Each side wall of our linear axis has a 25 mm round hole for setting rollers and oiling. Design the cap that keeps dust and chips out between services. The aluminium wall is 7 mm thick and flat inside.

Taking the wall's outer face as datum, a moving bar passes 10.5 mm inward, and the cap must never touch it. Outward, keep within 5 mm. A shallow groove, at most 1.2 mm deep, runs along the outer face from 9.5 to 17 mm above the hole's centre, so it breaks into the hole's edge.

The cap carries no load. A fitter removes and refits it by hand many times. We need 600 a year, the same for all lengths of axis.

A cap that comes out by hand and holds itself wants a soft material, so I mould it in TPE. The tool pays because every length of axis uses it.

A skirt about 1 mm thick stands in the hole. Its bead stands 0.45 mm outside the hole's radius and peaks 7.6 mm in, just behind the 7 mm wall, so it snaps there. The skirt is soft enough to strip off the mould over that bead. It ends 9 mm in, which leaves 1.5 mm to the moving bar. Below the bead it narrows to 0.3 mm inside the hole's radius, as a lead-in.

The 30 mm rim is 1.5 mm thick and stops the cap on the outer face. It cannot seal where the groove passes under it; there the skirt in the hole has to keep the dust out. A plain skirt would not: its taper leaves it 0.02 to 0.1 mm clear of the hole all round behind the groove, and the bead's flank misses the wall's inner edge by 0.03 mm. So the skirt has a ring round its outside, 4 mm in and 1 mm wide, that stands 0.2 mm outside the hole's radius and is squeezed in the hole. The ring stands out less than the bead, so it strips off the mould too.

The model, in OpenSCAD:

```openscad
// Service cap. The bead of its soft skirt snaps behind the side wall, and a ring seals in the hole.

$fn = 96;

SIDE_WALL = 7;
CAP_D = 30;
CAP_T = 1.5;
SERVICE_D = 25;
CAP_SKIRT = 9;
CAP_WALL = 1.1;
CAP_BEAD = 0.45;
RING_AT = 4;  // squeezed in the hole, behind the groove that passes under the rim
RING_W = 1;
RING_OUT = 0.2;
SKIRT_LEAN = 0.15;  // the skirt's inside widens by this towards its open end
FILLET = 0.4;       // inside, where the skirt meets the cap

r = SERVICE_D / 2;

module half() {
    lean = atan(SKIRT_LEAN / CAP_SKIRT);
    fillet_x = r - CAP_WALL - FILLET / tan((90 + lean) / 2);
    steps = $fn / 4;

    polygon([
        [0, 0],
        for (i = [0:steps])
            let (a = 90 + (lean - 90) * i / steps)
            [fillet_x + FILLET * cos(a), FILLET * (sin(a) - 1)],
        [r - CAP_WALL + SKIRT_LEAN, -CAP_SKIRT], [r - 0.3, -CAP_SKIRT],
        [r + CAP_BEAD, -SIDE_WALL - 0.6], [r - 0.1, 0.1 - SIDE_WALL],
        [r - 0.07, -RING_AT - RING_W / 2], [r + RING_OUT, -RING_AT], [r - 0.05, -RING_AT + RING_W / 2],
        [r, 0], [CAP_D / 2, 0], [CAP_D / 2, CAP_T - 0.3], [CAP_D / 2 - 0.5, CAP_T], [0, CAP_T],
    ]);
}

module cap() {
    rotate_extrude() half();
}

cap();
```
